- Drives one rear wheel of a slow 1,300 kg vehicle from the differential, and carries that wheel's weight.
- Datum: distance outward from the vehicle's middle; mm.
- Side gear of the differential: bore 25, keyed, ends at 44.
- Oil seal for a 35 mm shaft: 256 to 263.
- Ball bearing 30 × 62 × 16: 266 to 282. Its inner ring is clamped between shaft and hub.
- Wheel hub: bore 30, keyed, 282 to 343, held by a thin M20 × 1.5 lock nut, 10 high, on a 3 mm washer.
- The tyre's middle is at 340.
- Torque: 280 N m peak, which drives the tyre with 1.9 kN. With the wheel load of 3.2 kN that makes 3.7 kN, which bends the shaft by 3.7 × 66 = 244 N m at the bearing.
- Gear oil inside the seal; 400 a year.

The shaft has to take torque and wheel weight together, with key seats cut into it, so it is turned from 42CrMo4.

- Diameters step from 25 in the gear to 35 under the seal, then 30 for bearing and hub. The step from 35 to 30 is the shoulder that the nut clamps hub and bearing against.
- At the bearing, bending gives 244,000 / 2,651 = 92 MPa and torque 53 MPa. This bending reverses with every turn, so a crack would start in a sharp corner between 35 and 30, and no grinding wheel can cut one. That corner therefore has a radius of 0.8, which clears the 1 mm corner of the bearing's inner ring; bending peaks there at about 2.2 × 92 = 202 MPa.
- Against torque alone, the inner key seat is the weakest place. It is 4 deep in a 25 mm shaft, which leaves a full circle of 21. Peak torque there gives 280,000 / 1,818 = 154 MPa in shear.
- Both keys are 8 wide and 40 long, so one size serves both ends.
- The seal's land and the bearing seat are ground: the lip needs a smooth track and the inner ring a press fit.
- The thread runs 17 beyond the hub's face, through washer and nut.

The model, in CadQuery:

```python
"""Half shaft. It lies along z, which points outward; its inner end, z = 0, is 6 from the vehicle's middle."""

import cadquery as cq

KNUCKLE_Y = 282
HUB_NUT_Y = 343
THREAD_L = 17  # beyond a hub nut's seat: two and a half turns stand out of the nut


def keyway(d, width, depth, middle, length):
    """DIN 6885 A seat on the +x side of a shaft along z."""
    return (
        cq.Workplane("YZ")
        .workplane(offset=d / 2 - depth)
        .center(0, middle)
        .slot2D(length, width, 90)
        .extrude(depth + 1)
    )


AXLE_BEARING = (30, 62, 16)
SHAFT_Y, BEARING_Y = 6, KNUCKLE_Y - AXLE_BEARING[2]
SHAFT_KEYS, KEY_L = ((25, 28 - SHAFT_Y), (30, 316 - SHAFT_Y)), 40  # the seat's diameter, the key's middle
SHAFT_SEATS = ((35, 51, BEARING_Y - SHAFT_Y), (30.01, BEARING_Y - SHAFT_Y, KNUCKLE_Y - SHAFT_Y - 0.5))  # ground: the seal's land, and k5 for the bearing
SEAT_R = 0.8  # in the corner between them; the bearing's inner ring has 1

(land, z0, z1), (seat, _, z2) = SHAFT_SEATS
z = HUB_NUT_Y - SHAFT_Y  # the hub nut's seat

shaft = (
    cq.Workplane("XZ")
    .moveTo(0, 0)
    .lineTo(23 / 2, 0)
    .lineTo(24.98 / 2, 1)
    .lineTo(24.98 / 2, 48)
    .lineTo(33 / 2, 48)
    .lineTo(land / 2, z0)
    .lineTo(land / 2, z1)
    .lineTo(seat / 2 + SEAT_R, z1)
    .tangentArcPoint((-SEAT_R, SEAT_R))
    .lineTo(seat / 2, z2 - 1)
    .lineTo(29.98 / 2, z2)
    # the hub seat's end: relief, M20 x 1.5 thread and chamfer
    .lineTo(29.98 / 2, z - 2)
    .lineTo(29.98 / 2 - 0.8, z - 1)
    .lineTo(17.6 / 2, z - 1)
    .lineTo(17.6 / 2, z + 2.15)
    .lineTo(20 / 2, z + 2.15)
    .lineTo(20 / 2, z + THREAD_L)
    .lineTo(18 / 2, z + THREAD_L + 1)
    .lineTo(0, z + THREAD_L + 1)
    .close()
    .revolve(360, (0, 0, 0), (0, 1, 0))
)
for d, middle in SHAFT_KEYS:
    shaft = shaft.cut(keyway(d, 8, 4, middle, KEY_L))

result = shaft
```
